Each robot has two round openings, 130 mm across, through which a fitter reaches the screws of a joint, and each needs a lid that lies flush with the painted arm. Round the opening's centre the arm has a square recess of 141 mm, 4 mm deep with 9 mm corners, and four M4 threads on a 116 mm square. One lid faces up and one down, and nothing loads them but a hand. The robot works in dry factories; 1,200 lids are needed a year.

Flush means that neither plate nor screw may stand out, so the plate fills the recess's 4 mm depth and the screws are countersunk. An M4 countersunk head takes about 2.5 mm, which leaves metal under it.

The lid is 140 mm square with 9 mm corners, so it drops in with 0.5 mm on each side. It covers the 130 mm opening by 5 mm at the middle of each side and far more at the corners, where the screws are. They stand 12 mm in from the edges.

5052-H32 sheet is light, and needs no ribs at this size. The outline is laser cut, the holes are drilled and countersunk in a jig, and the lid is tumbled and painted like the arm. Both recesses are alike, so one piece serves both openings.

CAD program (FreeCAD, mm):

```python
"""Access cover."""

import FreeCAD as App
import Part
from FreeCAD import Vector

COVER_SIDE = 140
COVER_R = 9
COVER_PITCH = 116
PLATE = 4
CLEAR = {3: 3.4, 4: 4.5, 5: 5.5, 6: 6.6, 8: 9, 10: 11, 12: 13.5, 16: 17.5}


def grid(dx, dy, centre=(0, 0)):
    return [(centre[0] + i * dx / 2, centre[1] + j * dy / 2) for i in (-1, 1) for j in (-1, 1)]


COVER_SPOTS = grid(COVER_PITCH, COVER_PITCH)


def countersink(size, x, y, z, depth):
    hole = Part.makeCylinder(CLEAR[size] / 2, depth, Vector(x, y, z - depth))
    height = 0.5 * size + 0.5
    head = Part.makeCone(0.62 * size - 0.5, 1.12 * size, height, Vector(x, y, z - height))
    return hole.fuse(head)


cover = Part.makeBox(COVER_SIDE, COVER_SIDE, PLATE, Vector(-COVER_SIDE / 2, -COVER_SIDE / 2, 0))
cover = cover.makeFillet(COVER_R, [e for e in cover.Edges if e.BoundBox.ZLength > PLATE / 2])
cover = cover.cut([countersink(4, x, y, PLATE, PLATE) for x, y in COVER_SPOTS])

result = cover.removeSplitter()
Part.show(result)
```
